Two Ø12.7 bars, 265 long, tow a current collector along an overhead power line. They need a carrier on top of a 34.9 mm square post. The bars lie level, one on each side of the post, 23 mm below its top, and the tow block between them is 40 mm wide and 93 mm from the post's middle, with a drag of up to 100 N. For a brush change the carrier must drop 35 mm down the post and go back to the same height; the post has a 9 mm cross hole, parallel to the bars, 48 mm below its top. Damp air, 80 pieces a year, fitted by hand from a ladder.

A square tube over the square post can slide and yet not turn, so the drag's twist of 100 N x 93 mm needs no clamp. Stock tube of 41.3 mm with a 2.9 mm wall has 35.5 mm inside, which leaves 0.55 mm of play in all. The inner seam of ordinary welded tube can stand higher than that, so the tube is bought with this seam removed; then it drops freely by hand. Its outside sets the bars 41.3 mm apart, 1.3 mm more than the tow block's width.

It is S235, sawn square to 63 mm. That length lets it end flush with the post's top, gives the bars a flat side to be welded to, and still reaches 15 mm below the cross hole. A 9 mm hole is drilled through both walls at that height, so one M8 bolt sets it and carries its weight. With the bolt drawn the carrier goes down the post, but with this hole alone nothing would hold it at 35 mm: unless a hand did, it would slide on down. So a second 9 mm hole goes through the same two walls, 35 mm above the first and so 50 mm from its foot, in which the same bolt holds it lowered.

The bars are welded to its outer sides and the whole is zinc plated. Nothing else is machined.

The model, in CadQuery:

```python
"""Fork sleeve: the carrier without its bars, which lie along x. The origin is in the middle of its foot, 63 below the post's top.
POST_TOP and FORK_BOLT_Z are heights from one level further down the machine; only their difference counts here."""

import cadquery as cq

CLEAR = {3: 3.4, 4: 4.5, 5: 5.5, 6: 6.6, 8: 9, 10: 11, 12: 13.5, 16: 17.5}  # clearance holes
POST_TOP = 378
FORK_A = 41.275
FORK_WALL = 2.9
FORK_H = 63
FORK_BOLT_Z = 330
FORK_DROP = 35  # down the post, for a brush change


def rounded_bar(w, h, r, length):
    """A bar along z from 0, with its long edges rounded."""
    return cq.Workplane("XY").rect(w, h).extrude(length).edges("|Z").fillet(r)


def box_tube(w, h, wall, length):
    """A box tube along z from 0."""
    bore = rounded_bar(w - 2 * wall, h - 2 * wall, wall, length)
    return rounded_bar(w, h, 2 * wall, length).cut(bore)


sleeve = (
    box_tube(FORK_A, FORK_A, FORK_WALL, FORK_H)
    .faces(">X")
    .workplane(origin=(0, 0, 0))
    .pushPoints([(0, FORK_BOLT_Z - POST_TOP + FORK_H + drop) for drop in (0, FORK_DROP)])
    .hole(CLEAR[8])  # the upper hole holds it lowered
)

result = sleeve
```
